Air is blown forwards through a condenser and out of a grille in the cover. Some would slip round the condenser's edges instead; stop it in the gap between the two. The place is outdoors, -40 to +55 °C.

From the unit's centreline (x), front (y) and underside (z):
- Cover: inner face at y = 1. It is pushed on from the front and comes off for service.
- Grille: 10 mm square holes over x = -82 to 60, z = 209 to 363; the top row starts at z = 353.
- Condenser: a vertical header, 20 in diameter, with its axis at x = -89, y = 14. Two level side plates, 2 thick, have their front edges at y = 4.5, centred on z = 194.6 and 353.4. The finned face between them is at y = 6.
- Right side: already closed by a sheet that begins at x = 51.

Whatever shows through the grille should be black. We build 3,000 units a year.

Three edges of the condenser need closing, so the seal is a C, open on the right, where the sheet already does the work. It ends at x = 50, 1 short of that sheet. I die cut it from 5 mm black closed-cell EPDM foam and stick it to the cover, so it comes away with the cover at service.

The foam closes to 3.0 on the header (40 %) and to 3.5 on the side plates (30 %). Foam 3 thick would only touch the header and would miss the plates by 0.5.

The left bar is 13 wide. It takes in the 12 of the header that press into the foam and stays 1 outside the grille. The top bar, z = 350 to 366, lies behind the grille's top row. Those holes sit almost wholly above the upper side plate, and air could leave through them without crossing a fin. The bottom bar is 14 wide and lies below the grille.

CAD program (CadQuery, mm):

```python
"""Coil seal. Black foam between cover and condenser; its top bar lies behind the grille's top row.

Drawn flat: the origin is at x = -16, z = 274 on the unit, and y here points up the unit.
The face at z = 0 looks at the condenser; the one at z = 5 sticks to the cover.
"""

import cadquery as cq


def corners(x0, x1, y0, y1):
    return [(x0, y0), (x1, y0), (x1, y1), (x0, y1)]


outline = corners(-80, 66, -86, 92)
t = 5
windows = [(0, 2, 134, 148)]

pad = cq.Workplane("XY").polyline(outline).close().extrude(t)
for x, y, *size in windows:
    pad = pad.cut(cq.Workplane("XY").center(x, y).rect(*size).extrude(t))
pad = pad.edges("|Z").fillet(1)

result = pad
```
